Electrons from a hot filament have to fly through this electrode and ionize the gas inside it, in the source of a gas analyzer built 300 times a year. It stands on a flat plate, round an 8 mm aperture through which the ions leave, and carries a flat lid 10 mm across and 0.61 mm thick; the filament is a ring of 7.25 mm radius, 9.35 mm above the plate, running at 6 W and about 70 V below this electrode. A ceramic disc with an 11.5 mm bore must lift off over it when the filament is changed, another electrode closes the space 20.5 mm above the plate, and everything is in high vacuum with bakes at 200 °C.

An electrode that electrons pass through must be mostly holes, yet stiff enough to stand by itself and carry a lid. I cut a lattice by laser in 0.3 mm 304L sheet and roll it into a cylinder.

It is 10 mm across, the size of the lid. It stands clear of the 8 mm aperture, 2.2 mm inside the filament, and leaves 0.75 mm a side for the ceramic disc to lift over. At 18 mm high its middle is within 0.4 mm of the filament's height, and the lid stays 1.9 mm below the electrode above.

Ten columns and six rows of windows, each about 2.5 x 2.25 mm, are parted by bars of about 0.5 mm. They open 60 × 2.5 × 2.25 = 338 mm² of the wall's 549, about 60 %.

The top and bottom rims are solid for 1 mm, to give the spot welds to plate and lid some metal. A bar runs along each side of the seam, so no window is cut by it.

The model, in CadQuery:

```python
"""Anode grid."""

from math import degrees, radians
import cadquery as cq

FOIL_T = 0.3
GRID = dict(d=10, h=18, columns=10, rows=6)
LATTICE_BAR = 0.5
LATTICE_RIM = 1


def tube(d, bore, length):
    return cq.Workplane("XY").circle(d / 2).circle(bore / 2).extrude(length)


def lattice(d, h, columns, rows):
    """A cage's windows: degrees wide, mm high, and the angles and heights of their middles. The seam is at 0."""
    bar = degrees(LATTICE_BAR / (d / 2))
    turn, rise = (360 - bar) / columns, (h - 2 * LATTICE_RIM + LATTICE_BAR) / rows
    angles = [180 + turn * (k - (columns - 1) / 2) for k in range(columns)]
    heights = [h / 2 + rise * (k - (rows - 1) / 2) for k in range(rows)]
    return turn - bar, rise - LATTICE_BAR, angles, heights


d, h = GRID["d"], GRID["h"]

wide, high, angles, heights = lattice(**GRID)
column = (
    cq.Workplane("YZ", origin=(d / 2, 0, 0))
    .pushPoints([(0, z) for z in heights])
    .rect(radians(wide) * (d - FOIL_T) / 2, high)
    .extrude(d / 16, both=True)
)

shell = tube(d, d - 2 * FOIL_T, h)
for a in angles:
    shell = shell.cut(column.rotate((0, 0, 0), (0, 0, 1), a))

result = shell
```
